At its tail, a robot meets a charging dock. This part carries the two live contacts and the main switch, and insulates them from the steel wall behind.

Heights are from the port's centre, depths from the wall's outer face:
- Contacts: two bars of 78 x 12 x 2 mm at heights 28 and 4, each with two M4 studs 50 mm apart. Their faces stand 25 mm out.
- Switch: 20 mm hole at height -20, 23 mm flange. Its rocker stands about 5 mm high and must not be knocked by the dock.
- Wall: an opening of 86 x 78 mm, with M3 threads 112 mm apart across and 56 mm up.
- Outer cover: a window of 97 x 85 mm with R10.5 corners, its face about 20 mm out. No screws may show.
- 29.2 V at 6 A; docking knocks.
- 2,000 a year.

Live metal and a switch on one insulating piece call for a plastic that doesn't feed a flame, so I use PC-ABS of class V0. At this volume an injection mould pays, and it forms box, flange and switch well in one shot.

The body is a hollow box, 96 x 84 mm with 2.5 mm walls. It tapers by 1° for release, so the 0.5 mm that its foot would leave to the window all round grows to about 0.8 mm at the cover. Its face stands 23 mm out, so the 2 mm contact bars reach the required 25 mm.

The switch sits in a round well, 27 mm wide and 7 mm deep. Its rocker then stays about 4 mm behind the contacts, out of the dock's way.

The flange is 124 x 70 mm and 2 mm thick. Its screw holes lie 56 mm from the middle, beyond the window's edge at 48.5 mm, so the cover hides them. Inner corners are rounded, so the walls fill evenly and don't crack at the roots.

The model, in CadQuery:

```python
"""Charging port. The insulating carrier of the contacts and the main switch; its y axis points down on the robot."""

import math
import cadquery as cq

DRAFT = 1
SHEET_T = 2
END_Y = 227
PORT, PORT_Z, PORT_FACE, PORT_WALL = (96, 84, 10), 90, 250, 2.5  # charging port: width, height, corner radius
PORT_SCREWS, PORT_FLANGE = (112, 56), (124, 70, 6)
CONTACTS_Z = (118, 94)
STUD_PITCH = 50
SWITCH_Z, SWITCH_WELL, SWITCH_FACE = 70, 27, PORT_FACE - 7  # the rocker lies sunk, 4 behind the contacts' faces
CLEAR = {3: 3.4, 4: 4.5, 5: 5.5, 6: 6.6, 8: 9}


def both(x, y):
    return [(-x, y), (x, y)]


def lean(depth, angle=DRAFT):
    return depth * math.tan(math.radians(angle))


def boss(at, d, length, draft=DRAFT):
    """A drafted boss whose free end, d across, lies at the place; it grows along z."""
    return cq.Workplane(obj=cq.Solid.makeCone(d / 2, d / 2 + lean(length, draft), length, cq.Vector(*at)))


def port_body(inset=0.0):
    outline = (
        cq.Sketch()
        .rect(PORT[0] - 2 * inset, PORT[1] - 2 * inset)
        .vertices()
        .fillet(PORT[2] - inset)
        .reset()
    )
    return (
        cq.Workplane("XY")
        .placeSketch(outline)
        .extrude(PORT_FACE - END_Y - inset, taper=DRAFT)
        .faces(">Z")
        .edges()
        .fillet(3.5 - inset)
    )


def switch_well(grow=0.0):
    return (
        boss((0, PORT_Z - SWITCH_Z, SWITCH_FACE - END_Y - grow), SWITCH_WELL + 2 * grow, PORT_FACE - SWITCH_FACE + 1)
        .faces("<Z")
        .edges()
        .fillet(PORT_WALL / 2 + grow)
    )


flange = (
    cq.Workplane("XY")
    .box(PORT_FLANGE[0], PORT_FLANGE[1], SHEET_T, centered=(True, True, False))
    .edges("|Z")
    .fillet(PORT_FLANGE[2])
)

# the body with its flange, rounded where the flange meets the side walls
port = (
    port_body()
    .union(flange)
    .edges(
        cq.selectors.BoxSelector(
            (-PORT[0] / 2, -PORT[1] / 2, SHEET_T - 0.1),
            (PORT[0] / 2, PORT[1] / 2, SHEET_T + 0.1),
        )
    )
    .fillet(PORT_WALL / 2)
    .cut(port_body(PORT_WALL))
)

# the switch well, rounded at the inner and the outer face of the front wall
port = (
    port.union(switch_well(PORT_WALL))
    .edges(cq.selectors.NearestToPointSelector((0, PORT_Z - SWITCH_Z, PORT_FACE - END_Y - PORT_WALL)))
    .fillet(PORT_WALL / 2)
    .cut(switch_well())
    .edges(cq.selectors.NearestToPointSelector((0, PORT_Z - SWITCH_Z, PORT_FACE - END_Y)))
    .fillet(1.5 * PORT_WALL)
)

# holes for the screws, the contact studs and the switch
studs = [p for z in CONTACTS_Z for p in both(STUD_PITCH / 2, PORT_Z - z)]
port = (
    port.copyWorkplane(cq.Workplane("XY"))
    .rarray(*PORT_SCREWS, 2, 2)
    .circle(CLEAR[3] / 2)
    .cutBlind(PORT_FACE - END_Y)
    .pushPoints(studs)
    .circle(CLEAR[4] / 2)
    .cutBlind(PORT_FACE - END_Y)
    .pushPoints([(0, PORT_Z - SWITCH_Z)])
    .circle(20 / 2)
    .cutBlind(PORT_FACE - END_Y)
)

result = port
```
